Please design the input gear that takes a servo motor's torque into a cycloidal reducer. The robot has two such joints, so 600 a year.

Measure from the motor's face. The shaft is 22 mm across and 55 long, with a 6 mm key from 7 to 52 mm that stands 2.5 mm proud, and an M6 thread in its end. The pinion drives two 39-tooth gears, module 1.25, 20° pressure angle, whose axes lie 33.75 mm either side of the motor's. Their teeth run from 112.5 to 122.5 mm. The reducer leaves a 40 mm bore up to 64 mm, then 24 mm up to 124 mm.

Peak torque is 12.3 Nm, at up to 3,900 rpm, in grease.

The centre distance fixes the teeth: 2 x 33.75 / 1.25 = 54 in all, less 39, leaves 15. They run from 112 to 123 mm, so they cover the mating gears fully.

The gears sit far beyond the shaft's end, so the pinion is one long piece: a 36 mm hub over the shaft, a 15 mm stem, then the teeth. The stem is just under the 15.6 mm root diameter, so the hob runs out over it freely. At 12.3 Nm its shear is about 19 MPa.

An M6 screw runs through the stem into the shaft's end, with its head sunk inside the toothed end, where 2.5 mm of metal remains under the roots. The keyway ends in a 5 mm relief groove for the broach.

Each mesh carries about 650 N, or some 180 MPa at the tooth root. I turn and hob it from 16MnCr5, then case-harden and grind it, for a hard flank over a tough core.

CAD program (CadQuery, mm):

```python
"""Large pinion."""

from math import acos, cos, degrees, pi, radians, sin, tan
import cadquery as cq

CLEAR = {3: 3.4, 4: 4.5, 5: 5.5, 6: 6.6, 8: 9, 10: 11, 12: 13.5, 16: 18}  # ISO 273
HEAD = {3: 5.5, 4: 7, 5: 8.5, 6: 10, 8: 13, 10: 16, 12: 18}  # ISO 4762
LEAD = 0.5

# Motor
SHAFT, SHAFT_LENGTH, KEY, END_SCREW = 22, 55, 6, 6
KEY_START, KEY_PROUD = 7, 2.5  # DIN 6885 keys, from the motor's face and above its shaft

# Reducer
LENGTH, GAP = 76, 48
MODULE, PINION_TEETH = 1.25, 15
GEAR_FACE = 10
BACKLASH = 0.08
PINION_WALL = 7
PINION_SCREW = 70
PINION_RELIEF = 5

# Places from the motor's face, then diameters
HUB_END = SHAFT_LENGTH + 6
END = GAP + LENGTH - 1
TEETH = END - GEAR_FACE - 1
SCREW = SHAFT_LENGTH + PINION_SCREW - 12
RELIEF = SHAFT_LENGTH - PINION_RELIEF
HUB = SHAFT + 2 * PINION_WALL
STEM = MODULE * (PINION_TEETH - 3)
RELIEF_D = SHAFT + 7


def polar(r, angle):
    return r * cos(radians(angle)), r * sin(radians(angle))


def gear_outline(module, teeth, z):
    """Involute teeth, 20 degrees, the first one on x."""
    pitch_r = module * teeth / 2
    base_r, root_r, tip_r = pitch_r * cos(radians(20)), pitch_r - 1.25 * module, pitch_r + module

    def half(r):
        rolled = [tan(a) - a for a in (radians(20), acos(min(base_r / r, 1)))]
        return degrees((pi * module / 2 - BACKLASH) / (2 * pitch_r) + rolled[0] - rolled[1])

    wheel = cq.Workplane("XY", origin=(0, 0, z)).moveTo(*polar(root_r, -half(root_r)))
    for k in range(teeth):
        a = 360 * k / teeth
        wheel = (
            wheel.lineTo(*polar(base_r, a - half(base_r)))
            .threePointArc(polar(pitch_r, a - half(pitch_r)), polar(tip_r, a - half(tip_r)))
            .threePointArc(polar(tip_r, a), polar(tip_r, a + half(tip_r)))
            .threePointArc(polar(pitch_r, a + half(pitch_r)), polar(base_r, a + half(base_r)))
            .lineTo(*polar(root_r, a + half(root_r)))
            .threePointArc(polar(root_r, a + 180 / teeth), polar(root_r, a + 360 / teeth - half(root_r)))
        )
    return wheel.close()


# Hub and stem
pinion = (
    cq.Workplane("XZ")
    .moveTo(0, KEY_START)
    .lineTo(HUB / 2 - 1, KEY_START)
    .lineTo(HUB / 2, KEY_START + 1)
    .lineTo(HUB / 2, HUB_END - 1)
    .lineTo(HUB / 2 - 1, HUB_END)
    .lineTo(STEM / 2 + 1, HUB_END)
    .tangentArcPoint((-1, 1), relative=True)
    .lineTo(STEM / 2, TEETH)
    .lineTo(0, TEETH)
    .close()
    .revolve(360, (0, 0, 0), (0, 1, 0))
)
pinion = pinion.union(gear_outline(MODULE, PINION_TEETH, TEETH).extrude(END - TEETH))

# Bore for the shaft, its end screw and the screw's head
hole, head = CLEAR[END_SCREW], HEAD[END_SCREW] + 0.5
bore = (
    cq.Workplane("XZ")
    .moveTo(0, KEY_START)
    .lineTo(SHAFT / 2 + LEAD, KEY_START)
    .lineTo(SHAFT / 2, KEY_START + LEAD)
    .lineTo(SHAFT / 2, SHAFT_LENGTH)
    .lineTo(hole / 2, SHAFT_LENGTH)
    .lineTo(hole / 2, SCREW)
    .lineTo(head / 2, SCREW)
    .lineTo(head / 2, END)
    .lineTo(0, END)
    .close()
    .revolve(360, (0, 0, 0), (0, 1, 0))
)
pinion = pinion.cut(bore)

# the broach's run-out
pinion = pinion.cut(cq.Workplane("XY", origin=(0, 0, RELIEF)).circle(RELIEF_D / 2).extrude(PINION_RELIEF))

# DIN 6885 keyway
keyway = cq.Workplane("XY", origin=(0, 0, KEY_START)).box(
    SHAFT / 2 + KEY_PROUD + 0.3, KEY, RELIEF - KEY_START, centered=(False, True, False)
)
result = pinion.cut(keyway)
```
